- This is the mouth of a hand-held glass separatory funnel. It is filled and poured through, and takes a stopper or any other NS 24/29 cone.
- Heights are measured down from the plane of the mouth.
- Socket: 24.0 mm wide at the mouth, taper 1 in 10, at least 29 mm deep, gas-tight without grease.
- The stopper's cone runs on to 30 mm deep.
- Vessel below: borosilicate glass with a 2 mm wall and a 33 mm opening. The opening's upper edge lies 29 mm down, and the shoulder round it falls away at 15 degrees.
- Stoppers are pushed in with 10 N. A hand round the neck carries up to 20 N in shaking, and the mouth gets knocked in the sink.
- Solvents, acids, and 121 °C in the autoclave.
- Quantity: 5,000 a year.

The neck is fused to the vessel, so it has to be the same borosilicate glass 3.3. It is tooled from heavy tube on a glass lathe. The socket is ground last, after fusing and annealing, since the flame would distort a finished taper.

The foot flares to 33 mm and is 2 mm thick, the same as the vessel's wall, so both edges heat alike in the flame. Above it the outside follows the socket closely, from 25.2 to 26.5 mm, which keeps the wall at 1.8 to 2 mm.

At the top the glass is gathered into a rim 34.5 mm across and 10.5 mm high. It protects the mouth from knocks and keeps a wet hand from slipping off. Its corners are rounded.

The taper runs just past 29 mm deep. Its lower edge is then rounded, and the neck ends at 31 mm, so the stopper's end stays inside it. A lead-in of 0.5 mm a side guides cones in.

CAD program (CadQuery, mm):

```python
"""Neck."""

import cadquery as cq

WALL = 2
JOINT_D, JOINT_L, TAPER = 24, 29, 0.1
RIM_D, RIM_H, RIM_BEVEL = 34.5, 10.5, 5.5
NECK_D, WAIST_D, FOOT_D = 26.5, 25.2, 33


def joint_r(z):
    """The ground joint's radius at that height."""
    return (JOINT_D + TAPER * z) / 2


# corners as (radius, height) or (radius, height, fillet)
SOCKET = [
    (joint_r(-JOINT_L - WALL), -JOINT_L - WALL, 1.8),
    (joint_r(-0.6), -0.6),
    (joint_r(0) + 0.5, 0),  # lead-in
]

NECK_SKIN = [
    (FOOT_D / 2, -JOINT_L - WALL), (FOOT_D / 2, -JOINT_L), (WAIST_D / 2, -JOINT_L + 1, 3),  # flared foot
    (NECK_D / 2, -RIM_H, 1.8), (RIM_D / 2, -RIM_H, 1.5), (RIM_D / 2, -RIM_BEVEL, 2.5),  # rim
    (JOINT_D / 2 + 2, 0, 1.5),
]


def section(profile):
    """The sketch of a closed profile, with its corners rounded."""
    points = [p[:2] for p in profile]
    sketch = cq.Sketch().polygon(points + points[:1])
    for r, z, radius in [p for p in profile if len(p) == 3]:
        corner = cq.selectors.NearestToPointSelector((r, z, 0))
        sketch = sketch.vertices(corner).fillet(radius).reset()
    return sketch


neck = (
    cq.Workplane("XZ")
    .placeSketch(section(NECK_SKIN + SOCKET[::-1]))
    .revolve(360, (0, 0, 0), (0, 1, 0))
)

result = neck
```
